A power vise's upright cylinder needs its lower end closed, and the vise stands on this part. Heights are from the joint with the cylinder body, up positive; x is the jaws' line.
- Bore 80 mm, with a lead-in up to 2.5; 30 bar inside
- Body's outline at the joint: 104 diameter, with flats at y = ±46.5 and a groove of radius 6 about (±53.3, 0) for a switch's cable, which must run on down past the cover
- Body threads: eight M5 at radius 45.5, at 14° and 42° from ±x; a 4 mm dowel at radius 45.5, 208°, stands 5 mm out
- The piston must stop at 5.5, pressed by 13.7 kN. Its boss, 46 diameter, then reaches down to 0.5, and its screw head, 16 diameter, to −4
- A 3 mm air way leaves the body at radius 44.5, −28°, and must feed the space under the piston
- Fixture below: four M6 screws pass at (±26, ±37.5); two 6 mm dowels at (0, ±30)
- Coolant outside; 300 a year

Nothing slides here, so plain C45 is enough, turned from a slice of bar, milled at its flats and cable grooves, drilled and blackened.

The flange is 9.5 mm thick. A 79.96 mm spigot rises 5.5 mm into the bore and is the piston's stop. Its ring face, from 48 to 80 mm diameter, takes 13.7 kN at about 4 MPa. The O-ring groove starts 2.5 mm above the joint, where the bore's lead-in ends. A 1.5 mm cord in a 1.15 mm gap is squeezed by 23 per cent.

Two stepped wells, 48 and 20 mm across, clear the boss and the screw head by 1 mm in height and leave a 4.5 mm floor.

The air way goes down to mid-flange, across, and up into the well. The cross drilling starts at the rim, where a 4 mm seat takes an expander plug. Pressure pushes the cover off with 15.1 kN, or 1.9 kN for each M5 screw. Their heads are sunk, so the underside sits flat on the fixture.

The part in FreeCAD (millimetres):

```python
"""Bottom cover. Its underside is at z = 0, and the joint with the body at z = 9.5."""

import math
import FreeCAD as App
import Part
from FreeCAD import Vector

BORE_D = 80
PLAY = 0.04  # of the spigot in the bore
EDGE = 0.3  # chamfer at seams and at the mouths of holes
LEAD_IN = 0.5  # the dowel's hole is so much deeper than the dowel stands out
MOUTH_L = 2.5
CLEARANCE = {5: 5.5, 6: 6.6, 8: 9, 10: 11}  # ISO 273 medium, which clears the fillet under the head
COUNTERBORE = {5: (9.5, 5.5), 6: (11, 6.5), 8: (13.5, 8.2), 10: (17, 5.5)}  # diameter, depth
REAM_STOCK, REAM_SPARE = 0.2, 0.6  # the drill is so much smaller, and goes so much deeper, than the reamer
CYLINDER_D = 104
COLLAR_D = 110
FLATS = 93
FIXING_M, FIXING_X, FIXING_Y = 6, 26, 37.5  # the user's four screws
CABLE_R, CABLE_X = 6, 53.3  # groove for the cable of a proximity switch
WAY_D = 3  # air ways
OPEN_ANGLE, OPEN_WAY_R = -28, 44.5  # the air way runs down the body's wall and through this cover, so that no hole breaks the bore
BASE_T = 9.5
SPIGOT_H = 5.5
WELL_D, WELL_H, HEAD_WELL_D, HEAD_WELL_H = 48, 6, 20, 10.5  # room for the piston's boss and for the head of its screw
RISER_R = 21  # the opening way comes up in the well
STOPPER_D = 4
STOPPER_SEAT = 4.5
BASE_M = 5
BASE_R, BASE_ANGLES = 45.5, (14, 42)  # screws in each quarter
CLOCK_ANGLE = 208  # of the cover's dowel
LOCATOR_D, LOCATOR_PITCH, LOCATOR_DEPTH = 6, 60, 8  # H7, for the fixture's ISO 8734 dowels
BASE_RING, BASE_GROOVE = (77, 1.5), (77.7, 2, BASE_T + MOUTH_L + 1)
WAY_SEAT = (6.5, 1.15)
DOWEL_L = 12
DOWEL_IN = 7
DOWEL_SLIP = 4.1
DOWEL_OUT = DOWEL_L - DOWEL_IN + LEAD_IN  # depth of the hole that slips over it
FLIP = App.Rotation(Vector(1, 0, 0), 180)


def polar(radius, angle):
    return radius * math.cos(math.radians(angle)), radius * math.sin(math.radians(angle))


def quarters(x, y):
    return [(x, y), (-x, y), (-x, -y), (x, -y)]


def radial(angle, radius, z):
    """A place on the body's round side, with its z pointing outward."""
    turn = App.Placement(Vector(0, 0, 0), App.Rotation(Vector(0, 0, 1), angle))
    return turn * App.Placement(Vector(radius, 0, z), App.Rotation(Vector(0, 1, 0), 90))


def from_above(spots, z):
    return [App.Placement(Vector(x, y, z), App.Rotation()) for x, y in spots]


def from_below(spots):
    return [App.Placement(Vector(x, y, 0), FLIP) for x, y in spots]


FIXINGS = quarters(FIXING_X, FIXING_Y)
BASE_SCREWS = [spot for angle in BASE_ANGLES for spot in quarters(*polar(BASE_R, angle))]
CLOCK_DOWEL = polar(BASE_R, CLOCK_ANGLE)
LOCATORS = [(0, LOCATOR_PITCH / 2), (0, -LOCATOR_PITCH / 2)]
OPEN_WAY, RISER = polar(OPEN_WAY_R, OPEN_ANGLE), polar(RISER_R, OPEN_ANGLE)
STOPPER_AT = radial(OPEN_ANGLE, CYLINDER_D / 2, BASE_T / 2)


def drilled(part, places, d, depth, mouth=EDGE):
    """The part with a hole down from each place, with a chamfer at its mouth."""
    hole = Part.makeCylinder(d / 2, depth, Vector(0, 0, -depth))
    part = part.cut([hole.transformed(place.toMatrix()) for place in places])
    if mouth:
        cone = Part.makeCone(d / 2, d / 2 + mouth, mouth, Vector(0, 0, -mouth))
        part = part.cut([cone.transformed(place.toMatrix()) for place in places])
    return part.removeSplitter()


def reamed(part, places, d, depth):
    part = drilled(part, places, d, depth)
    return drilled(part, places, round(d - REAM_STOCK, 1), depth + REAM_SPARE, 0)


def base_plate():
    plate = Part.makeCylinder(CYLINDER_D / 2, BASE_T)
    plate = plate.common(Part.makeBox(COLLAR_D, FLATS, BASE_T, Vector(-COLLAR_D / 2, -FLATS / 2, 0)))
    groove = Part.makeCylinder(CABLE_R, BASE_T, Vector(CABLE_X, 0, 0))
    opposite = groove.rotated(Vector(0, 0, 0), Vector(0, 0, 1), 180)
    plate = plate.cut([groove, opposite]).removeSplitter()
    # all edges of the underside and of the top
    rims = [e for e in plate.Edges if abs(e.CenterOfMass.z - BASE_T / 2) > BASE_T / 4]
    return plate.makeChamfer(EDGE, rims)


spigot = Part.makeCylinder((BORE_D - PLAY) / 2, SPIGOT_H, Vector(0, 0, BASE_T))
spigot = spigot.makeChamfer(EDGE, [e for e in spigot.Edges if e.CenterOfMass.z > BASE_T + SPIGOT_H - 0.01])
cover = base_plate().fuse(spigot).removeSplitter()

groove_r, groove_w, groove_z = BASE_GROOVE[0] / 2, BASE_GROOVE[1], BASE_GROOVE[2]
groove_foot = Vector(0, 0, groove_z - groove_w / 2)
ring = Part.makeCylinder(groove_r + BASE_RING[1], groove_w, groove_foot)
ring = ring.cut(Part.makeCylinder(groove_r, groove_w, groove_foot))
cover = cover.cut(ring).removeSplitter()

cover = drilled(cover, from_below(BASE_SCREWS), *COUNTERBORE[BASE_M], 0)
cover = drilled(cover, from_below(BASE_SCREWS), CLEARANCE[BASE_M], BASE_T, 0)
cover = drilled(cover, from_below(FIXINGS), CLEARANCE[FIXING_M], BASE_T)
cover = reamed(cover, from_below(LOCATORS), LOCATOR_D, LOCATOR_DEPTH)
cover = reamed(cover, from_above([CLOCK_DOWEL], BASE_T), DOWEL_SLIP, DOWEL_OUT)

well = from_above([(0, 0)], BASE_T + SPIGOT_H)
cover = drilled(cover, well, WELL_D, WELL_H)
cover = drilled(cover, well, HEAD_WELL_D, HEAD_WELL_H, 0)

# opening way: down from the seam, across under the seal, and up into the well
cover = drilled(cover, from_above([OPEN_WAY], BASE_T), *WAY_SEAT, 0)
cover = drilled(cover, from_above([OPEN_WAY], BASE_T), WAY_D, BASE_T / 2, 0)
cover = drilled(cover, [STOPPER_AT], STOPPER_D, STOPPER_SEAT)
cover = drilled(cover, [STOPPER_AT], WAY_D, CYLINDER_D / 2 - RISER_R + WAY_D, 0)
cover = drilled(cover, from_above([RISER], BASE_T), WAY_D, BASE_T / 2, 0)

result = cover
Part.show(result)
```
